- Gives lift to a float that holds up a pool robot's cable. Two face each other inside a hollow shell that lets water in; together they must displace at least 150 cm³.
- Datum: centre of the float; x along the cable, z square to the plane where the two meet.
- Shell: inside it is an ellipsoid, 71.8 mm from centre to end and 29.8 mm in radius.
- The shell's snap hooks stand inside its wall and come within 19 mm of the middle plane y = 0 at x = ±44.
- Cable: 9 mm, along x through the centre.
- Always wet, in sun-warmed pool water; no load but its own lift.
- 120,000 a year.

The shell floods, so the lift must come from a material that can't fill: closed-cell foam. It is moulded to shape, because the back is curved both ways and would be slow to cut at 120,000 a year.

The back follows the shell's ellipsoid, which locates the core without fasteners. The sides stand only 17 mm from the middle plane, so they pass the hooks at x = ±44 with 2 mm to spare. They lean 2 degrees for release. The core is 118 mm long; the narrow ends of the shell would add little volume.

A half-round groove of 9 mm takes the cable along the flat face. One core displaces close to 90 cm³ and the pair about 180 cm³, or 1.8 N less the foam's own weight.

The model, in build123d:

```python
"""Float core. One of two.."""

import math
from build123d import *

CUT, KEEP = Mode.SUBTRACT, Mode.INTERSECT
UP = (0, 0, 1)
DRAFT = 1
FINE = 0.6  # draft of ribs, bores and deep walls
CABLE_D = 9
FLOAT_A = 74
FLOAT_B = 32
FLOAT_WALL = 2.2
FLOAT_CORE_HALF = 17


def slope(angle):
    return math.tan(math.radians(angle))


def rect(x0, x1, y0, y1):
    return [(x0, y0), (x1, y0), (x1, y1), (x0, y1)]


def centred(w, h, x=0, y=0):
    return rect(x - w / 2, x + w / 2, y - h / 2, y + h / 2)


def outline(points, r=0, inset=0):
    """A closed outline, moved in by inset. Its corners are rounded to r, or to a point's third number."""
    ring = list(zip(points[-1:] + points[:-1], points, points[1:] + points[:1]))
    hand = math.copysign(1, sum(b[0] * c[1] - c[0] * b[1] for _, b, c in ring))
    corners = []
    for a, b, c in ring:
        come, go = Vector(b[0] - a[0], b[1] - a[1]).normalized(), Vector(c[0] - b[0], c[1] - b[1]).normalized()
        turn = math.atan2(come.cross(go).Z, come.dot(go))
        inward = Vector(0, 0, hand).cross(come + go).normalized()
        tip, radius = Vector(b[0], b[1]) + inward * (inset / math.cos(turn / 2)), b[2] if len(b) > 2 else r
        if radius:
            radius = max(radius - inset * math.copysign(1, hand * turn), 0.3)
            reach, sag = radius * math.tan(abs(turn) / 2), radius / math.cos(turn / 2) - radius
            corners.append((tip - come * reach, tip + (go - come).normalized() * sag, tip + go * reach))
        else:
            corners.append((tip,))
    edges = []
    for here, following in zip(corners, corners[1:] + corners[:1]):
        edges += [Edge.make_three_point_arc(*here)] if len(here) == 3 else []
        edges.append(Edge.make_line(here[-1], following[0]))
    return Wire(edges)


def block(points, z0, z1, draft=DRAFT, r=0, inset=0, on=Plane.XY):
    """An outline drawn from z0 to z1, narrowing by the draft."""
    foot = on.offset(z0) * outline(points, r, inset)
    if not draft:
        return Solid.extrude(Face(foot), on.z_dir * (z1 - z0))
    return Solid.make_loft([foot, on.offset(z1) * outline(points, r, inset + abs(z1 - z0) * slope(draft))], ruled=True)


def peg(at, d, length, draft=FINE, along=UP):
    """A round boss or core pin of diameter d at its foot."""
    foot = Plane(at, z_dir=Vector(along) * math.copysign(1, length))
    if not draft:
        return Solid.make_cylinder(d / 2, abs(length), foot)
    return Solid.make_cone(d / 2, d / 2 - abs(length) * slope(draft), abs(length), foot)


def float_form(under):
    with BuildPart() as form:
        with BuildSketch():
            Ellipse(FLOAT_A - under, FLOAT_B - under)
            split(bisect_by=Plane.XZ, keep=Keep.TOP)
        revolve(axis=Axis.X)
    return form.part.rotate(Axis.X, -90)


with BuildPart() as core:
    add(float_form(FLOAT_WALL))
    add(block(centred(2 * FLOAT_A - 30, 2 * FLOAT_CORE_HALF), 0, FLOAT_B, 2, 3), mode=KEEP)
    add(peg((-FLOAT_A, 0, 0), CABLE_D, 2 * FLOAT_A, 0, (1, 0, 0)), mode=CUT)

result = core.part
```
